This is the inner half of a post that holds up a sensor bridge on a brick-built classroom rover. There's one on each side, 10,000 a year in all.

Measure from the foot, where a horizontal cross axle (4.8 mm across, 1.85 mm arms) passes through and must be gripped. The deck is 4 mm below that centre. A straight beam lies flat against one side and is joined by two 4.8 mm snap pins, parallel to the axle, at heights of 8 and 24 mm. The pins have 6.1 x 0.75 collars and lips that catch 7.3 from the joint. Directly overhead, the bridge's own beam has its underside at 28.3 mm. On the axle's line the neighbours sit at 8 mm pitch.

Pupils also want spare pin places: one at 16 mm, and one 8 mm forward of the top pin. The load is 5 N when the rover is lifted by its bridge.

The spare place ahead of the top pin turns a straight beam into an L, four holes high with one step forward. Its top is at 24 + 3.7 = 27.7 mm, 0.6 under the bridge beam, and its foot clears the deck by 0.3.

All holes run the same way, so an ABS moulding parted at mid-thickness needs no slide. The section is 7.4 x 7.8 mm. Four holes are round, 4.85 mm, counterbored 6.2 x 0.8 at both faces so that a pin fits from either side.

The foot has a cross hole, 4.7 mm in the middle and 4.78 at the faces after draft. It therefore grips the 4.8 mm axle over its whole length. Pockets 2.9 deep from each face leave a 2 mm web between the holes and a spine along the centre line. The material round each hole stays full height.

The model, in FreeCAD:

```python
"""L beam, drawn lying down: the middle of the foot's axle hole is the origin, x is forward, y up, and z runs along the axle."""

import math
import FreeCAD as App
import Part
from FreeCAD import Vector

PITCH = 8
HOLE_D = 4.85
CBORE_D, CBORE_DEPTH = 6.2, 0.8
BEAM_W, BEAM_T = 7.4, 7.8
AXLE_D, AXLE_ARM = 4.8, 1.85
GRIP = 0.1  # interference of a round face between moulded flats, which give along their lines of contact
PLAY = 0.2  # between mouldings, and behind a catch
DRAFT = 0.6
BEAM_WALL, BEAM_SPINE, BEAM_RING_D, CORE_DEPTH = 1, 2.2, 7.6, 2.9  # core-outs between the holes
CORE_FILLET = 0.25
SLOPE = math.tan(math.radians(DRAFT))

X, Y, Z = Vector(1, 0, 0), Vector(0, 1, 0), Vector(0, 0, 1)


def line(start, end):
    return Part.LineSegment(start, end).toShape()


def arc(start, end, centre):
    """The shorter arc about the centre."""
    a, b = start - centre, end - centre
    return Part.Arc(start, centre + (a + b).normalize() * a.Length, end).toShape()


def drafted(profile, z, height, grow):
    """A solid from profile(0) at z to profile(grow) at z + height."""
    low, high = profile(0), profile(grow)
    low.translate(Z * z)
    high.translate(Z * (z + height))
    return Part.makeLoft([low, high], True, True)


def cross_hole(grow):
    """An axle hole where it is tightest: four flats grip the axle's round tips, and its flanks are free."""
    a = (AXLE_D - GRIP) / 2 + grow
    b = (AXLE_ARM + PLAY / 2) / 2 + grow
    points = [(a, b), (b, b), (b, a), (-b, a), (-b, b), (-a, b),
              (-a, -b), (-b, -b), (-b, -a), (b, -a), (b, -b), (a, -b), (a, b)]
    return Part.makePolygon([Vector(x, y, 0) for x, y in points])


def pin_hole(length):
    """The room of a brick hole from z = 0 down, counterbored at both ends and drafted both ways from its waist."""
    waist = length / 2
    bore, seat = HOLE_D / 2, CBORE_D / 2
    near = [(0, 0), (seat + CBORE_DEPTH * SLOPE, 0), (seat, -CBORE_DEPTH), (bore + (waist - CBORE_DEPTH) * SLOPE, -CBORE_DEPTH)]
    middle = [(bore, -waist)]
    far = [(bore + (length - CBORE_DEPTH - waist) * SLOPE, CBORE_DEPTH - length)]
    far += [(seat, CBORE_DEPTH - length), (seat + CBORE_DEPTH * SLOPE, -length)]
    points = [Vector(x, 0, z) for x, z in [*near, *middle, *far, (0, -length), (0, 0)]]
    return Part.Face(Part.makePolygon(points)).revolve(Vector(0, 0, 0), Z, 360)


def outline(grow):
    """The L around the three ends of its legs."""
    r = BEAM_W / 2 + grow
    d = r * math.sqrt(0.5)
    return Part.Wire([
        Part.Arc(Vector(-r, 0, 0), Vector(0, -r, 0), Vector(r, 0, 0)).toShape(),
        line(Vector(r, 0, 0), Vector(r, top - r, 0)),
        line(Vector(r, top - r, 0), Vector(PITCH, top - r, 0)),
        Part.Arc(Vector(PITCH, top - r, 0), Vector(PITCH + r, top, 0), Vector(PITCH, top + r, 0)).toShape(),
        line(Vector(PITCH, top + r, 0), Vector(0, top + r, 0)),
        Part.Arc(Vector(0, top + r, 0), Vector(-d, top + d, 0), Vector(-r, top, 0)).toShape(),
        line(Vector(-r, top, 0), Vector(-r, 0, 0)),
    ])


def corner(ring, along, across, reach):
    """The middle of a core's fillet against a ring, at its reach from the middle of the leg."""
    return ring + across * reach + along * math.sqrt((BEAM_RING_D / 2 + CORE_FILLET) ** 2 - reach ** 2)


def core(corners, sides):
    """A core-out with rounded corners (middle, radius; negative where the beam juts in).

    Each side leads from its corner to the next: a ring by its middle, or a wall by its outward normal.
    """
    def touch(centre, radius, side, grow):
        kind, v = side
        if kind == "ring":
            return v + (centre - v).normalize() * (BEAM_RING_D / 2 - grow)
        return centre + v * (radius + grow)

    def profile(grow):
        edges = []
        for i, (centre, radius) in enumerate(corners):
            following, following_radius = corners[(i + 1) % len(corners)]
            start = touch(centre, radius, sides[i - 1], grow)
            leave = touch(centre, radius, sides[i], grow)
            arrive = touch(following, following_radius, sides[i], grow)
            edges.append(arc(start, leave, centre))
            kind, v = sides[i]
            edges.append(arc(leave, arrive, v) if kind == "ring" else line(leave, arrive))
        return Part.Wire(edges)

    return drafted(profile, BEAM_T / 2 - CORE_DEPTH, CORE_DEPTH, CORE_DEPTH * SLOPE)


top = 3 * PITCH
inner = BEAM_SPINE / 2 + CORE_FILLET
outer = BEAM_W / 2 - BEAM_WALL - CORE_FILLET

foot, low, high = Vector(0, 0, 0), Vector(0, PITCH, 0), Vector(0, 2 * PITCH, 0)
bend, tip = Vector(0, top, 0), Vector(PITCH, top, 0)

cores = []
for a, b, along, across in (
    (foot, low, Y, X),
    (foot, low, Y, -X),
    (low, high, Y, X),
    (low, high, Y, -X),
    (high, bend, Y, -X),
    (bend, tip, X, Y),
):
    middles = [
        corner(a, along, across, inner),
        corner(a, along, across, outer),
        corner(b, -along, across, outer),
        corner(b, -along, across, inner),
    ]
    cores.append(core(
        [(middle, CORE_FILLET) for middle in middles],
        [("ring", a), ("wall", across), ("ring", b), ("wall", -across)],
    ))

# inside the bend, the cores of both legs meet past the ring
elbow = BEAM_W / 2 - BEAM_WALL + CORE_FILLET
cores.append(core(
    [
        (corner(high, Y, X, inner), CORE_FILLET),
        (corner(high, Y, X, outer), CORE_FILLET),
        (bend + Vector(elbow, -elbow, 0), -CORE_FILLET),
        (corner(tip, -X, -Y, outer), CORE_FILLET),
        (corner(tip, -X, -Y, inner), CORE_FILLET),
        (corner(bend, X, -Y, inner), CORE_FILLET),
        (corner(bend, -Y, X, inner), CORE_FILLET),
    ],
    [("ring", high), ("wall", X), ("wall", -Y), ("ring", tip), ("wall", Y), ("ring", bend), ("wall", -X)],
))

half = drafted(outline, 0, BEAM_T / 2, -BEAM_T / 2 * SLOPE)
for room in cores:
    half = half.cut(room)
half = half.cut(drafted(cross_hole, 0, BEAM_T / 2, BEAM_T / 2 * SLOPE))

result = half.fuse(half.mirror(Vector(0, 0, 0), Z)).removeSplitter()
for hole in (low, high, bend, tip):
    result = result.cut(pin_hole(BEAM_T).translated(hole + Z * (BEAM_T / 2)))

Part.show(result)
```
